Where a brass fitting seats on a bare aluminium neck, damp would start corrosion. A ring outside the metal seat has to keep it out. It doesn't hold the gas; an O-ring further in does that.

The gap it fills, measured from the neck face:
- The face is flat out to 17.9 mm diameter.
- The fitting's boss is 15 mm in diameter and 2.0 mm long.
- A collar, 17.2 mm in diameter, closes the gap at 2.0 mm. The boss then rests metal to metal, so the gap is fixed for life.

The ring is put on the boss before the fitting is screwed in, and must stay there while it is handled and turned. Expect room air, splashes and up to 100 °C. We need 8,000 a year.

A fixed gap calls for a material that keeps pushing back. PTFE would creep until it no longer pressed, so the ring is rubber. EPDM stands damp air and 100 °C, and its gas permeability doesn't matter outside the O-ring.

A plain flat ring can be cut from sheet with a steel-rule die, so no mould is needed. Standard 3/32 in sheet, 2.4 mm thick, is squeezed by 0.4 mm in the 2.0 mm gap, or 17 %. The metal seat limits the squeeze whatever the torque.

The bore is 14.8 mm, 0.2 mm under the boss, so the ring clings to it during assembly. The outside is 18 mm. That leaves a band 1.6 mm wide, and the collar presses on the inner 1.1 mm of it.

The part in build123d (millimetres):

```python
"""Neck seal."""

from build123d import *

SEAL_D = 18
SEAL_BORE, SEAL_T = 14.8, 2.4  # free sizes: it clings to the boss, which limits its squeeze to 17 %
UP = (Align.CENTER, Align.CENTER, Align.MIN)

with BuildPart() as seal:
    Cylinder(SEAL_D / 2, SEAL_T, align=UP)
    Hole(SEAL_BORE / 2)

result = seal.part
```
